This piece is the floor and side walls of a welded, rainproof robot hull, 200 a year, for gravel and wet grass, with at least 110 mm under it. From the hull's middle and the ground, the walls' outer faces are at y ±200 under a 2.5 mm top sheet whose upper face is at z 385 and falls 18 degrees beyond x ±339; end panels with 15 degree facets meet the walls at x ±385 and reach x ±410 within y ±108, their lower edges at z 183 and 218; and 1.5 mm fenders meet the walls at z 370, falling outward 8 degrees. Four drives reaching down to z 131 bolt on at x ±272, z 165, each with a 60 mm spigot centred by an inner reinforcing plate, M8 screws at ±33, ±22 and 5 mm dowels at ±40, and a wheel may push up with 2 kN 60 mm outside; the left wall, at y -200, also takes an M16 gland (x 345, z 352) and two M4 weld nuts (x 328 and 352, z 328).

Floor, walls and sloping ends can all come from one blank, which leaves only the short seams at the ends to weld watertight. I use 2 mm S235, laser-cut and bent. The floor's underside is at z 126: 3 mm of air under the drives, then the sheet. The ends rise at 55 degrees to meet the panels' lower edges. They are bent first and stand 0.2 mm inside the walls, which fold up past them.

The reinforcing plates locate the drives, so the wall must not. Its bores are 62 mm for the 60 mm spigots, its screw holes 9 mm and its dowel holes 5.2 mm. The plates also spread the 2,000 N × 60 mm = 120 N m, so the thin wall needn't take it alone.

Two 16 mm tabs on each wall's top edge set the top sheet. Slots 16.4 × 2.1 mm take the fenders' tabs with a little play. Cut edges are broken 0.3 mm for hands and paint.

The model, in CadQuery:

```python
"""Tub."""

from math import cos, radians, tan
import cadquery as cq

TYRE_D = 330
WHEELBASE = 544
AXLE_X = WHEELBASE / 2
AXLE_Z = TYRE_D / 2
DOWEL_D = 5
HALF_W, FLOOR_Z, TOP_Z = 200, 126, 385
TOP_T, SHEET, SKIN = 2.5, 2, 1.5  # top sheet; this part; end panels and fenders
FLOOR_X, FLAT_X, CORNER_X, NOSE_Y = 345, 339, 385, 108  # the same at both ends
TOP_SLOPE, CHIN_SLOPE, FACET = 18, 55, 15
NOSE_X = CORNER_X + (HALF_W - NOSE_Y) * tan(radians(FACET))
FENDER_SLOPE = 8
TAB_W = 16
TAB_PLAY = 0.2
WALL_TABS = (-200, 200)
FENDER_TABS = (200, 310)
DOWELS = [(-40, 0), (40, 0)]
SPIGOT_D = 60
WALL_BORE = SPIGOT_D + 2
HOUSING_SCREWS = [(i * 33, j * 22) for i in (-1, 1) for j in (-1, 1)]
PANEL_PLAY = 0.2
CHARGE_AT = (345, -233)
GLAND_D = 16
GLAND_Z = 352
GUARD_X = 340
GUARD_Z = 340
GUARD_SCREWS = [(GUARD_X + i * 12, GUARD_Z - 12) for i in (-1, 1)]
CLEAR = {3: 3.4, 4: 4.5, 5: 5.5, 6: 6.6, 8: 9}
NUT_HOLE = {3: 4.2, 4: 5.4, 5: 6.4}
EDGE_BREAK = 0.3  # on the cut edges of the outline; holes and slots are drawn sharp


def top_z(x):
    return TOP_Z - (abs(x) - FLAT_X) * tan(radians(TOP_SLOPE))


def chin_z(x):
    return FLOOR_Z + (abs(x) - FLOOR_X) * tan(radians(CHIN_SLOPE))


def facet_x(y):
    return CORNER_X + (HALF_W - abs(y)) * tan(radians(FACET))


def fender_z(y):
    return top_z(CORNER_X) - (abs(y) - HALF_W) * tan(radians(FENDER_SLOPE))


def around_axles(places):
    """The places around both axles, in x and z."""
    return [(i * AXLE_X + x, AXLE_Z + z) for i in (-1, 1) for x, z in places]


# bends have an inside radius of SHEET; the floor is flat up to fold_x and fold_y
bend_r = 2 * SHEET
setback = bend_r * tan(radians(CHIN_SLOPE / 2))
fold_x, fold_y, fold_z = FLOOR_X - setback, HALF_W - bend_r, FLOOR_Z + bend_r

floor = cq.Workplane("XY", origin=(0, 0, FLOOR_Z)).box(2 * fold_x, 2 * fold_y, SHEET, centered=(True, True, False))

# side wall with its tabs for the top sheet
under = TOP_T / cos(radians(TOP_SLOPE))
wall_x = CORNER_X - SKIN * cos(radians(FACET))
knee_x = FLAT_X - TOP_T * tan(radians(TOP_SLOPE / 2))
wall = [
    (FLOOR_X + bend_r / tan(radians(CHIN_SLOPE)), fold_z),
    (wall_x, chin_z(wall_x)),
    (wall_x, top_z(wall_x) - under),
    (knee_x, TOP_Z - TOP_T),
]
tabs = [
    (x + i * TAB_W / 2, TOP_Z - TOP_T + step)
    for x in sorted(WALL_TABS, reverse=True)
    for i, step in ((1, 0), (1, TOP_T), (-1, TOP_T), (-1, 0))
]
wall_panel = (
    cq.Workplane("XZ", origin=(0, HALF_W, 0))
    .polyline(wall + tabs + [(-x, z) for x, z in wall[::-1]])
    .close()
    .extrude(SHEET)
    .edges("not(|Y or <Z)")
    .chamfer(EDGE_BREAK)
)
wall_bend = (
    cq.Workplane("XZ", origin=(0, fold_y, fold_z))
    .moveTo(0, -1.5 * SHEET)
    .rect(2 * fold_x, SHEET)
    .revolve(90, (0, 0), (1, 0))
)

# chin, drawn flat from the fold line and then tilted
chin_y, weld_gap = HALF_W - SHEET - 0.2, 0.6
chin = [(FLOOR_X, chin_y), (facet_x(chin_y) - weld_gap, chin_y), (NOSE_X - weld_gap, NOSE_Y)]
flat_chin = [(setback, chin_y)] + [((x - FLOOR_X) / cos(radians(CHIN_SLOPE)), y) for x, y in chin[1:]]
chin_panel = (
    cq.Workplane("XY")
    .polyline(flat_chin + [(x, -y) for x, y in flat_chin[::-1]])
    .close()
    .extrude(SHEET)
    .edges("not(|Z or <X)")
    .chamfer(EDGE_BREAK)
    .rotate((0, 0, 0), (0, 1, 0), -CHIN_SLOPE)
    .translate((FLOOR_X, 0, FLOOR_Z))
)
chin_bend = (
    cq.Workplane("YZ", origin=(fold_x, 0, fold_z))
    .moveTo(0, -1.5 * SHEET)
    .rect(2 * fold_y, SHEET)
    .revolve(CHIN_SLOPE, (0, 0), (-1, 0))
)

tub = (
    floor
    .union(wall_bend)
    .union(wall_bend.mirror("XZ"))
    .union(chin_bend)
    .union(chin_bend.mirror("YZ"))
    .union(wall_panel)
    .union(wall_panel.mirror("XZ"))
    .union(chin_panel)
    .union(chin_panel.mirror("YZ"))
)

# drilled from the left: the axle holes and fender slots through both walls, the others through the left one
tub = (
    tub.copyWorkplane(cq.Workplane("XZ", origin=(0, -HALF_W, 0)))
    .pushPoints(around_axles([(0, 0)]))
    .hole(WALL_BORE)
    .pushPoints(around_axles(HOUSING_SCREWS))
    .hole(CLEAR[8])
    .pushPoints(around_axles(DOWELS))
    .hole(DOWEL_D + TAB_PLAY)
    .pushPoints([(CHARGE_AT[0], GLAND_Z)])
    .hole(GLAND_D + PANEL_PLAY, 2 * SHEET)
    .pushPoints(GUARD_SCREWS)
    .hole(NUT_HOLE[4], 2 * SHEET)
    .pushPoints([(i * x, fender_z(HALF_W) - 0.6) for i in (-1, 1) for x in FENDER_TABS])
    .rect(TAB_W + 2 * TAB_PLAY, SKIN + 3 * TAB_PLAY)
    .cutBlind(-3 * HALF_W)
)

result = tub
```
